Under a tracked carrier, each row of road wheels sits on a long beam. This upright joins the beam to a cross bar that bolts to the chassis. Heights are from the beam's top face.

- The beam is 40 mm wide, and the upright stands on its middle.
- The cross bar, 24 mm in diameter, passes through level and crosswise with its axis at 144 mm.
- A 38 mm square cap for a track slide sits on top; its underside is at 162 mm.
- Wheels turn on both sides, with 84 mm between them.
- Worst load: 4 kN upward on one wheel's outer edge, 78 mm beside the middle, taken by one upright alone.
- Rain, mud and hosing.
- 240 a year.

One wheel on a stone bends this upright more than it compresses it: 4,000 N × 78 mm = 312 N m. A closed tube suits that, and 40 × 40 × 2 mm matches the beam's width and leaves 22 mm to the wheels on each side.

The weakest section is at the cross bar, where the hole halves the bending strength. There 312 N m / 1.72 cm³ gives 181 MPa, and compression adds 20 MPa. I choose S355, which keeps a factor of about 1.75.

The tube is sawn to 162 mm. A 24.25 mm hole goes through both walls, so the bar slides in before welding. Cap and beam close the ends, so a 6 mm hole 10 mm above the foot lets out hot air during welding. Left open, it wouldn't drain the tube: its lower edge is 7 mm up, and hosed-in water would stand below it on bare steel. So I have the hole closed with sealant after painting, once the tube is dry inside and before the wheels cover it.

The model, in CadQuery:

```python
"""Hanger: the upright, drawn lying along x about its middle. Its foot, on the beam's top face, is at x = -81; the cross bar runs along z.

Heights among the constants are from the ground, where the beam's top face is at 136.
The vent is closed with sealant after painting, before the wheels go on.
"""

import cadquery as cq

TUBE, TUBE_WALL, TUBE_R = 40, 2, 4
VENT, DRAIN_UP = 6, 10  # lets out the hot air of welding; so far above an upright's foot
CARCASS = 17
LUG_H = 19
WHEEL_D = 160
WHEEL_Z = LUG_H + CARCASS + WHEEL_D / 2
BAR_Z = 280
BAR_HOLE = 24.25
HANGER_Z = (WHEEL_Z + TUBE / 2, BAR_Z + 18)


def square_bar(length, size, radius):
    return cq.Workplane("XY").box(length, size, size).edges("|X").fillet(radius)


length = HANGER_Z[1] - HANGER_Z[0]
middle = sum(HANGER_Z) / 2

bore = square_bar(length, TUBE - 2 * TUBE_WALL, TUBE_R - TUBE_WALL)
bar_hole = cq.Workplane("XY").moveTo(BAR_Z - middle, 0).circle(BAR_HOLE / 2).extrude(TUBE, both=True)
vent = cq.Workplane("XY").moveTo(DRAIN_UP + HANGER_Z[0] - middle, 0).circle(VENT / 2).extrude(-TUBE)

result = square_bar(length, TUBE, TUBE_R).cut(bore).cut(bar_hole).cut(vent)
```
